Under the turntable of a welding positioner hangs a servo motor, open to spatter from below and in front. Please design the cover that shields it; fitters take it off to reach the motor.

It goes on two parallel side plates, each 20 thick, with outer faces 400 apart. Take the plates' lower front corner as datum, at the point where its two edges would meet: the corner itself is rounded to 8. From there one edge runs back horizontally, and the other rises forward, 155 out and 220 up, over a length of 269. Each plate has M5 threads in the middle of its thickness, 100 back along the lower edge and 209 up the slanted one.

Between the plates an existing skin ends 165 behind the datum, with its underside 2 above the lower edge. The motor stays 22 above that edge. It hangs from a thick plate that fills the width between the side plates, and whose lower front edge lies at the slanted edge's upper end. The whole assembly tilts ±135°, so the cover may hang upside down. It carries only its own weight. We build 40 a year.

Spatter and the cover's own weight are the only loads, so 2 mm S235 sheet is enough. Steel also stands hot spatter, which a plastic cover would not. The blank is laser cut and folded once, by 55°, so that it follows both edges of the side plates. The one fold also stiffens it across its width.

It is 406 wide and stands 3 past each plate, which covers the plates' edges even if the weldment is a little wide. At the back it starts 175 behind the corner and so laps the existing skin by 10, which leaves spatter from below no straight way in under the motor. Through the gap of 2 between them, only what flies within 11° of the sheet can pass. At the top it ends where the slanted edge does, at the lower front edge of the motor's plate. A cover that ends 10 short leaves a slit of 10 below that plate, through which spatter from in front can reach the motor.

Four 5.5 holes match the M5 threads at 190 each side of the middle. With all the screws on the outside, the cover drops off without touching the motor. It weighs about 2.8 kg, so one hand holds it meanwhile.

The model, in FreeCAD:

```python
"""Nose cover. x runs forward and z up; the brief's datum corner lies at x = -1500, z = 545, and y = 0 is midway between the side plates."""

import math
import FreeCAD as App
import Part
from FreeCAD import Vector

THREADS = {3: (0.5, 3.4, 5.5), 4: (0.7, 4.5, 7), 5: (0.8, 5.5, 8.5), 6: (1, 6.6, 10), 8: (1.25, 9, 13), 10: (1.5, 11, 16), 12: (1.75, 13.5, 18), 16: (2, 17.5, 24)}
CASING_T = 2
CRADLE_Y = 200
CRADLE_T = 20
CRADLE_NOSE, CRADLE_KEEL = Vector(-1345, 0, 765), Vector(-1500, 0, 545)
TABLE_SEAT_X = -1635


def bent(start, knee, end, t):
    """The section of sheet whose middle runs through the points, bent to its least radius."""
    radius = t
    a, b = (knee - start).normalize(), (end - knee).normalize()
    na, nb = Vector(a.z, 0, -a.x), Vector(b.z, 0, -b.x)
    middle = (na + nb).normalize()
    centre = knee - (na + nb) * ((radius + t / 2) / (1 + na.dot(nb)))
    inner = [centre + n * radius for n in (na, middle, nb)]
    outer = [centre + n * (radius + t) for n in (na, middle, nb)]
    start_in, start_out = start - na * (t / 2), start + na * (t / 2)
    end_in, end_out = end - nb * (t / 2), end + nb * (t / 2)
    edges = [
        Part.LineSegment(start_out, outer[0]).toShape(),
        Part.Arc(*outer).toShape(),
        Part.LineSegment(outer[2], end_out).toShape(),
        Part.LineSegment(end_out, end_in).toShape(),
        Part.LineSegment(end_in, inner[2]).toShape(),
        Part.Arc(*inner[::-1]).toShape(),
        Part.LineSegment(inner[0], start_in).toShape(),
        Part.LineSegment(start_in, start_out).toShape(),
    ]
    return Part.Face(Part.Wire(edges))


def clear(m):
    return THREADS[m][1]


def nose_seats():
    """The side plate's lower edge and its slanted nose, each with the nose cover's screws."""
    nose = (CRADLE_NOSE - CRADLE_KEEL).normalize()
    return [(CRADLE_KEEL - Vector(100, 0, 0), Vector(0, 0, -1)), (CRADLE_NOSE - nose * 60, Vector(nose.z, 0, -nose.x))]


(_, under), (_, slant) = nose_seats()
# The slanted part ends where the side plates' edge does, at the motor's plate
end = CRADLE_NOSE + slant * (CASING_T / 2)
knee = CRADLE_KEEL + Vector(CASING_T / 2 * math.tan(slant.getAngle(under) / 2), 0, -CASING_T / 2)
start = Vector(TABLE_SEAT_X - 40, 0, knee.z)

section = bent(start, knee, end, CASING_T).translated(Vector(0, -CRADLE_Y - 3, 0))
cover = section.extrude(Vector(0, 2 * (CRADLE_Y + 3), 0))

holes = []
for screw, normal in nose_seats():
    for way in (-1, 1):
        base = screw + Vector(0, way * (CRADLE_Y - CRADLE_T / 2), 0) - normal
        holes.append(Part.makeCylinder(clear(5) / 2, CASING_T + 2, base, normal))

result = cover.cut(holes)
Part.show(result)
```
